Housing for filter and fan in a cabinet door, 60,000 a year. Datum: cut-out centre on the sheet's outer face, y up, z to the room.
- Sheet: 292 mm square cut-out, 1 to 2.5 mm thick, no tools; optional M4 screws on a 302 mm square. A 3.8 mm foam seal needs 25 to 50% squeeze.
- Filter: 278 mm square, 12 mm thick, seated at z −8, 100 Pa suction.
- Fan, under 3 kg, at z −33, any quarter turn: 206 mm spigot; 10 mm keyholes with 4.7 mm slots on a 229 mm circle, locked 22° clockwise of the diagonals (seen from the room) by a 6° anticlockwise turn; sprung peg, 1.8 × 5 mm, 130 mm out along a diagonal and 10 mm clockwise.
- Front cover, 319 mm square inside: five 21 mm forks at 34 mm pitch swing 90° about a 5 mm axis at y −156, z 10.5. Its 12 mm hook pulls at y 146, z 7. Each fork has a 13.6 mm tongue with a 0.8 mm barb that hooks behind the axis. The rear edge of the cover's sill, 2.7 mm behind the axis when shut, is the heel that stops the swing.

One ABS V0 moulding can carry all these interfaces. Twelve wing clips hold the sheet. Each has two steps, 1.8 and 2.6 mm behind the rim that lands on the sheet, so the seal stays 2.0 to 2.8 mm high over the whole range. The blades stand outside an unbroken wall and leak nothing. A 0.4 mm skin closes each screw hole until it is used.

The filter's bay tapers 4°, which wedges the filter and drains outward. Its rim sits on a ledge, and eight ribs from a central hub back it against suction. They also feed the mould evenly from the hub, where the sprue is drilled out.

Four headed studs take the keyholes; windows beneath the heads let the mould form them without slides. Four toothed slots in the floor stop the peg, one per quarter turn. Five hinge bars have flats so that the cover comes off only when open, and blocks on the flange stop it at 90°. Slides are needed only under the clips and through the hook's keeper.

The model, in build123d:

```python
"""Filter box."""

from functools import cache
from math import cos, radians, sin
from build123d import *

WALL, PLAY = 2, 0.3
DRAFT, SHUT_OFF = 0.6, 3  # degrees
PIVOT_Z = 19.5
HOOK_W = 12
HOOK_REACH = 12.5
HOOK_Y = 145.3
HINGE_Y = -156
HINGE_Z = 10.5
HINGE_D = 5
HINGE_PITCH = 34
HEEL = 2.7
FORK_W = 21
LUG_W = 3
TONGUE_W = 13.6
BARB = 0.8
CATCH_ANGLE = 45
SHOULDER = HINGE_D / 2 * cos(radians(CATCH_ANGLE))
CUT_OUT = 292
HOLE_PITCH = 302
HOLE_D = 4.5
KNOCK_OUT = 0.4
FLANGE = 317
FLANGE_Z = 2
LAND = 297.5
LAND_R = 10.5
COLLAR_R = 3.7
BAY, BAY_SLOPE, LEDGE, LEDGE_Z, FLOOR, BOX_DEPTH, OPENING_R = 278, 4, 264, -8, 246, 33, 103.6
CLIPS_X, CLIP_L, CLIP_T, CLIP_Z, CLIP_W, CLIP_BITE = (-105, 0, 105), 31, 1.5, -17, 7, 1.25
CATCHES_Z = (-1.8, -2.6)  # for painted sheet of 1 to 1.7 and of 1.8 to 2.5; thicker sheet takes screws
MAT_RIBS_X, STAR_Z, STAR_HUB, SPRUE_D = (-60, -30, 30, 60), -18, 22, 6
MAT_R = 3
CORNER_X = 131
PLATE_T = 2.5
STUD_R = 114.5
STUD_ANGLE = 22
STUD_D = 9
STUD_H = 5.2
NECK_W = 3.5
HEAD_Z = 2.9
CATCH_T = 1.8
PEG_Y = -10
PEG_L = 5
PEG_BITE = 1.5


def polar(r, angle):
    return r * cos(radians(angle)), r * sin(radians(angle))


BAYONET = Location(Plane((0, 0, -BOX_DEPTH), x_dir=(-1, -1, 0), z_dir=(0, 0, -1)))
QUARTERS = [Rot(0, 0, 90 * k) for k in range(4)]
HINGES = [HINGE_PITCH * k for k in range(-2, 3)]
LUGS = [x + side * ((FORK_W + LUG_W) / 2 + PLAY) for x in HINGES for side in (-1, 1)]


def outline(points):
    with BuildSketch() as sketch:
        Polygon(*points, align=None)
    return sketch.sketch


def drafted(sketch, z0, z1, angle=DRAFT):
    """The sketch at z0, drawn up or down to z1, narrowing by the angle."""
    with BuildPart() as body:
        extrude(Pos(0, 0, z0) * sketch, z1 - z0, dir=(0, 0, 1))
        if angle:
            draft(body.faces().sort_by(Axis.Z)[1:-1], Plane.XY.offset(z0), angle if z1 > z0 else -angle)
    return body.part


def block(w, h, z0, z1, at=(0, 0), r=0, angle=DRAFT):
    """A drafted rectangle, w by h at z0."""
    with BuildSketch() as plan, Locations(at):
        RectangleRounded(w, h, r) if r else Rectangle(w, h)
    return drafted(plan.sketch, z0, z1, angle)


def pin(d, z0, z1, at=(0, 0), angle=DRAFT):
    """A drafted circle, d across at z0."""
    with BuildSketch() as plan, Locations(at):
        Circle(d / 2)
    return drafted(plan.sketch, z0, z1, angle)


def turned(points, arc=360):
    """An (r, z) section revolved about z."""
    with BuildPart() as body:
        revolve(Plane.XZ * outline(points), Axis.Z, arc)
    return body.part


def across(section, width, x=0):
    """A (y, z) section drawn along x."""
    with BuildPart() as body:
        extrude(Plane.YZ.offset(x) * section, width / 2, both=True)
    return body.part


def funnel(*levels):
    """A square funnel through these (z, size)."""
    with BuildPart() as body:
        for z, size in levels:
            with BuildSketch(Plane.XY.offset(z)):
                RectangleRounded(size, size, 3)
        loft(ruled=True)
    return body.part


@cache
def box_room():
    """The inside of the filter box: the mat's bay, whose slope wedges the mat and drains outward, its ledge and the funnel."""
    with BuildPart() as room:
        add(block(LAND - 2 * WALL, LAND - 2 * WALL, FLANGE_Z + WALL, FLANGE_Z, r=LAND_R - WALL, angle=BAY_SLOPE))
        add(block(BAY, BAY, FLANGE_Z, LEDGE_Z, r=MAT_R, angle=BAY_SLOPE))
        add(funnel((LEDGE_Z, LEDGE), (WALL - BOX_DEPTH, FLOOR - 2.6)))
    return room.part


def fan_opening():
    """The opening in the floor, and the room up to the star of ribs that carries the mat."""
    return pin(2 * OPENING_R, -BOX_DEPTH, STAR_Z, angle=SHUT_OFF)


def sprue_hole():
    """Drilled through the star's hub, to take the sprue off."""
    return pin(SPRUE_D, STAR_Z, STAR_Z + PLATE_T, angle=0)


def stud_windows():
    """The openings under the stud heads, in the fan's frame."""
    return [turn * Rot(0, 0, STUD_ANGLE) * block(4, STUD_D + 1.5, -WALL - 0.5, HEAD_Z, (STUD_R + side * (NECK_W / 2 + 1.7), 0), angle=SHUT_OFF)
            for turn in QUARTERS for side in (-1, 1)]


def hinge_notches():
    """The gaps between the lugs, behind the hinge bars."""
    return [block(FORK_W + 1.7, 10, FLANGE_Z, HINGE_Z, (x, HINGE_Y + HEEL - 4.7), angle=SHUT_OFF) for x in HINGES]


def keeper_eye(length):
    """The opening that the latch's hook enters."""
    return block(HOOK_W + 1.5, length, FLANGE_Z + WALL, PIVOT_Z - HOOK_REACH + PLAY / 2, (0, HOOK_Y - 0.5 + length / 2), angle=0)


def sheet_land(grow):
    """The rim and the screw collars, which limit the seal's squeeze."""
    with BuildSketch() as plan:
        RectangleRounded(LAND + 2 * grow, LAND + 2 * grow, LAND_R + grow)
        with GridLocations(HOLE_PITCH, HOLE_PITCH, 2, 2):
            Circle(COLLAR_R + grow)
    return plan.sketch


def wing_clip():
    """A sprung blade outside the unbroken wall, on a fin that guides the box into the cut-out; its ramp has two steps."""
    face, (thin, thick), (first, second) = CUT_OUT / 2 - PLAY, CATCHES_Z, (CUT_OUT / 2 + CLIP_BITE * k for k in (1, 2))
    fin = outline([(FLOOR / 2, 0.5), (face, 0.5), (face - 0.2, CLIP_Z), (face - 5, CLIP_Z - 8), (FLOOR / 2, CLIP_Z - 8)])
    ramp = outline([(face - 0.5, thin), (first, thin), (first, thick), (second, thick), (second, thick - 1), (face - 0.5, CLIP_Z + 1)])
    with BuildPart() as clip:
        add(across(fin, 4, -CLIP_L / 2 - 1) & block(2.6, 60, 1, CLIP_Z - 9, (-CLIP_L / 2 - 1, face)))
        add(block(CLIP_L + 1, CLIP_T + 0.1, thin, CLIP_Z, (-0.5, face - 0.1 - CLIP_T / 2)))
        add(Pos((CLIP_L - CLIP_W) / 2 - 0.3, 0) * (across(ramp, CLIP_W + 1) & block(CLIP_W, 20, thin, CLIP_Z, (0, face))))
    return clip.part


def hinge_bar():
    """Its flat lets the tongue's barb on, and off again, only while the cover is open."""
    r = HINGE_D / 2
    flat = outline([(-r, SHOULDER - BARB - 0.15), (SHOULDER, SHOULDER), (SHOULDER, r + 1), (-r, r + 1)])
    with BuildPart() as bar:
        with BuildSketch(Plane.YZ):
            Circle(r)
        extrude(amount=FORK_W / 2 + LUG_W, both=True)
        add(across(flat, TONGUE_W + 1), mode=Mode.SUBTRACT)
    return bar.part


def peg_slot():
    """The fan's peg rides along this slot in the floor and drops behind its tooth."""
    tooth, entry = PEG_L / 2 + 0.5, 17.5
    points = [(-4.5, -3), (1.5, -3), (1.5, tooth), (CATCH_T / 2 - PEG_BITE, tooth), (0.5, entry), (-6, entry)]  # (outward, along) from the peg
    return drafted(outline([(CATCH_T / 2 - CORNER_X - a, PEG_Y - b) for a, b in points]), 0, -WALL, 0)


front, stop, clip, bar = FLANGE_Z + WALL, HINGE_Y + HEEL, wing_clip(), hinge_bar()
lug = outline([(HINGE_Y - HINGE_D / 2 - 0.3, FLANGE_Z), (WALL - LAND / 2 - 0.5, FLANGE_Z), (WALL - LAND / 2 - 0.5, 5),
               (HINGE_Y + HINGE_D / 2 + 1, HINGE_Z), (HINGE_Y - HINGE_D / 2 - 0.2, HINGE_Z)])
stud = Pos(*polar(STUD_R, STUD_ANGLE)) * turned([(0, 0), (STUD_D / 2, 0), (STUD_D / 2 - 0.1, HEAD_Z + 1), (STUD_D / 2 - 1.5, STUD_H), (0, STUD_H)])
with BuildPart() as ribs:  # they carry the mat against the fan's suction
    add([Rot(0, 0, 45 * k) * block(2.4, 2 * BAY, -BOX_DEPTH, LEDGE_Z) for k in range(4)])
    add([turn * block(1.8, 36, -BOX_DEPTH, LEDGE_Z, (x, OPENING_R + 20)) for turn in QUARTERS for x in MAT_RIBS_X])
    add(pin(STAR_HUB, STAR_Z, LEDGE_Z))
    add(pin(STAR_HUB - 2 * WALL - 0.4, LEDGE_Z, STAR_Z + PLATE_T), mode=Mode.SUBTRACT)
with BuildPart() as box:
    add(block(FLANGE, FLANGE, FLANGE_Z, front, r=3))
    add(block(BAY + 2 * WALL, 12, FLANGE_Z, front, (0, stop - 6), angle=-DRAFT), mode=Mode.SUBTRACT)  # the sill swings through here
    add([block(HINGE_PITCH - FORK_W - 2, 3, FLANGE_Z, HINGE_Z - 3.5, (HINGE_PITCH * (k - 2.5), stop + 1.5)) for k in range(6)])  # its heel stops under these
    extrude(sheet_land(0), FLANGE_Z, dir=(0, 0, 1))
    add(block(BAY + 2 * WALL, BAY + 2 * WALL, FLANGE_Z, LEDGE_Z - WALL, r=MAT_R + WALL, angle=BAY_SLOPE))
    add(funnel((LEDGE_Z - WALL, LEDGE + 2.6), (-BOX_DEPTH, FLOOR)))
    add([turn * Pos(x, 0) * clip for turn in QUARTERS for x in CLIPS_X])
    with GridLocations(HOLE_PITCH, HOLE_PITCH, 2, 2):  # for countersunk M4; a skin keeps each tight until a screw pierces it
        add(turned([(0, KNOCK_OUT), (HOLE_D / 2, KNOCK_OUT), (HOLE_D / 2, front - 2.25), (4.5, front), (0, front)]), mode=Mode.SUBTRACT)
    add(box_room() - ribs.part, mode=Mode.SUBTRACT)
    add([BAYONET * turn * stud for turn in QUARTERS])
    add([fan_opening()] + [BAYONET * window for window in stud_windows()] + [BAYONET * turn * peg_slot() for turn in QUARTERS], mode=Mode.SUBTRACT)
    add(sprue_hole(), mode=Mode.SUBTRACT)
    add(block(HOOK_W + 7, 2.8, FLANGE_Z, PIVOT_Z - HOOK_REACH + 3, (0, HOOK_Y + 1.35)))  # keeper
    add(keeper_eye(5), mode=Mode.SUBTRACT)
    add([across(lug, 5, x) & block(LUG_W, 30, FLANGE_Z, HINGE_Z, (x, HINGE_Y)) for x in LUGS])
    add(hinge_notches(), mode=Mode.SUBTRACT)
    add([Pos(x, HINGE_Y, HINGE_Z) * bar for x in HINGES])

result = box.part
```
